Visitors should be able to read the machine's name from across an inspection room, up to seven characters with letters 40 mm high. The plate goes on the flat, vertical front face of a granite table; measured from that face's top left corner, the stone is free for 720 mm to the right and 370 mm down, apart from a 4 mm chamfer along the top edge. It carries no load, is wiped with mild cleaners, and must have no corners that catch a sleeve; 60 a year.

Seven letters 40 high and about 28 wide take some 196 × 40 mm. A plate of 230 × 70 leaves roughly 15 mm round them and fits easily into the free stone.

It is laser cut from 1.5 mm aluminium 5052 and powder coated. The letters are added afterward and aren't drawn. No tool is needed for 60 a year, and the sheet doesn't rust under the cleaner if the coat is scratched. The blank weighs 230 × 70 × 1.5 × 2.7 / 1,000 = 65 g, so adhesive alone holds it and the granite needs no holes. For that the back is left flat and whole.

The corners are rounded to 2 mm for sleeves and cloths.

The part in FreeCAD (millimetres):

```python
"""Name plate. The origin is the middle of its back, 258 to the right of the granite face's top left corner and 60 below it; x points right, y up and z out of the stone."""

import FreeCAD as App
import Part
from FreeCAD import Vector

THIN = 1.5
NAME_PLATE = (230, 70)
CORNER_RADIUS = 2

width, height = NAME_PLATE
plate = Part.makeBox(width, height, THIN, Vector(-width / 2, -height / 2, 0))

# Round the four upright corner edges
corners = [e for e in plate.Edges if e.BoundBox.ZLength > THIN / 2]
result = plate.makeFillet(CORNER_RADIUS, corners)

Part.show(result)
```
